Between a drone's motor plate and the arm below it there is an open gap, with the motor's leads and four spacers in it. A cover has to close it from the side and let cooling air through to the motor.

- Motor plate: 94 mm in diameter, with eight M3 threads on an 83 mm circle, the first at 22.5° from the arm's axis, and seven 15 mm air holes within that circle. Screws M3 × 8 go in from below, before the plate goes on the arm, which then lies under two of them; the plate is 3 mm thick.
- Arm: 47 mm wide, its top 24.8 mm under the plate. It ends 28 mm past the motor's axis. The cover must not touch it.
- Load: its own weight, the rotor's downwash and vibration.
- Outdoors, 240 a year.

This cover carries nothing, so it should be thin and light, and 240 a year don't pay for a mould with this shape. I have it sintered from PA12 powder and dyed.

It is a bowl without a floor, 32 mm deep and about 2 mm thick. It is 94 mm across at the plate and narrows to 68 at the foot. The open foot lets air up to the motor, and eight 4 mm vents add to it.

The screws must be reached from below, past the narrowing wall. Each therefore has an 8 mm flute that runs up to a 5 mm flange; with the 3 mm plate that makes up the screw's 8 mm. Hollows between the flutes follow the same rhythm, with a 2 mm wall behind them. A cut-out 50 mm wide straddles the arm, its upper edge 24 mm under the plate, with 1.5 mm free at each side and 0.8 above. A closer fit of 0.4 and 0.3 would be too little: a sintered edge can lie 0.3 mm out, the 3.4 mm screw holes let the cover shift sideways by another 0.2, and the plate itself can lie 0.5 to the side, as its M4 screws pass 4.5 mm holes in plate and arm. It can also turn by that play: the M4 screws stand 16 mm from the motor's axis and the cut-out's sides reach 25 mm along the arm, where 0.5 becomes 0.8. That makes 1.3 mm at the sides and 0.3 on top, so the closer cover could touch the arm at both, and this one stays clear.

The part in CadQuery (millimetres):

```python
"""Motor cup. The fluted bowl under a motor; it hangs from z = 0 and straddles the arm."""

import cadquery as cq

CLEAR = {2: 2.4, 3: 3.4, 4: 4.5}  # clearance holes
ARM_Z = 408
ARM_PLATE_T = 1.2
ARM_INSIDE_H = 31
ARM_INSIDE_Z = ARM_Z + ARM_PLATE_T
ARM_ROOF_Z = ARM_INSIDE_Z + ARM_INSIDE_H
ARM_TOP_Z = ARM_ROOF_Z + ARM_PLATE_T
ARM_W = 47
SPACER_L = 26
MOTOR_PLATE_Z = ARM_ROOF_Z + SPACER_L
CUP_R, CUP_FOOT_R, CUP_H, CUP_RIM_H, CUP_WALL = 47, 34, 32, 12, 2
CUP_SCREW_R, CUP_SCREW_COUNT, CUP_SCREW_START, CUP_FLANGE_T, FLUTE_D = 41.5, 8, 22.5, 5, 8
CUP_VENT_D, CUP_VENT_H = 4, 20
SCALLOP_R, SCALLOP_TOP, SCALLOP_DEPTH = 12, 3, 3  # between the flutes


def turned(*points):
    """A body of revolution about z from (radius, z) points."""
    return cq.Workplane("XZ").polyline(points).close().revolve(360, (0, 0, 0), (0, 1, 0))


def ring(body, start):
    """Copies of a body around z, one for each screw."""
    return (
        cq.Workplane("XY")
        .polarArray(0, start, 360, CUP_SCREW_COUNT)
        .eachpoint(lambda loc: body.val().moved(loc))
    )


def flutes(width, z=0):
    """Slots around the screws, open to the outside, from z down."""
    return (
        cq.Workplane("XY", origin=(0, 0, z))
        .polarArray(CUP_SCREW_R + 3, CUP_SCREW_START, 360, CUP_SCREW_COUNT)
        .slot2D(6 + width, width)
        .extrude(-CUP_H)
    )


def scallops(inset):
    """The hollows between the cup's flutes, which come to a point under its rim."""
    top, foot = cq.Vector(CUP_R, 0, -SCALLOP_TOP), cq.Vector(CUP_FOOT_R - SCALLOP_DEPTH, 0, -CUP_H)
    along = (top - foot).normalized()
    outward = cq.Vector(along.z, 0, -along.x)
    body = (
        cq.Workplane(cq.Plane((top + foot) * 0.5 + outward * SCALLOP_R, outward, along))
        .circle(SCALLOP_R + inset)
        .extrude(0.8 * CUP_H, both=True)
    )
    return ring(body, CUP_SCREW_START + 180 / CUP_SCREW_COUNT)


outside = ((0, 0), (0, -CUP_H), (CUP_FOOT_R, -CUP_H), (CUP_R, -CUP_RIM_H), (CUP_R, 0))
room = (
    turned((0, 0), (0, -CUP_H), (CUP_FOOT_R - CUP_WALL - 0.4, -CUP_H), (CUP_R - CUP_WALL, -CUP_RIM_H + 0.6), (CUP_R - CUP_WALL, 0))
    .cut(flutes(FLUTE_D + 2 * CUP_WALL))
    .cut(scallops(CUP_WALL))
)
screw_holes = (
    cq.Workplane("XY")
    .polarArray(CUP_SCREW_R, CUP_SCREW_START, 360, CUP_SCREW_COUNT)
    .circle(CLEAR[3] / 2)
    .extrude(-CUP_H)
)
vent = (
    cq.Workplane("YZ", origin=(CUP_SCREW_R - FLUTE_D / 2, 0, -CUP_VENT_H))
    .circle(CUP_VENT_D / 2)
    .extrude(2 * CUP_WALL, both=True)
)
# sintering and the screws' play take up to 0.3 above the arm and 1.3 at each side
arm = (
    cq.Workplane("XY", origin=(0, 0, ARM_TOP_Z - MOTOR_PLATE_Z + 0.8))
    .rect(2 * CUP_R, ARM_W + 3)
    .extrude(-CUP_H)
)
cup = (
    turned(*outside)
    .cut(scallops(0))
    .cut(room)
    .cut(screw_holes)
    .cut(flutes(FLUTE_D, -CUP_FLANGE_T))
    .cut(ring(vent, CUP_SCREW_START))
    .cut(arm)
)

result = cup
```
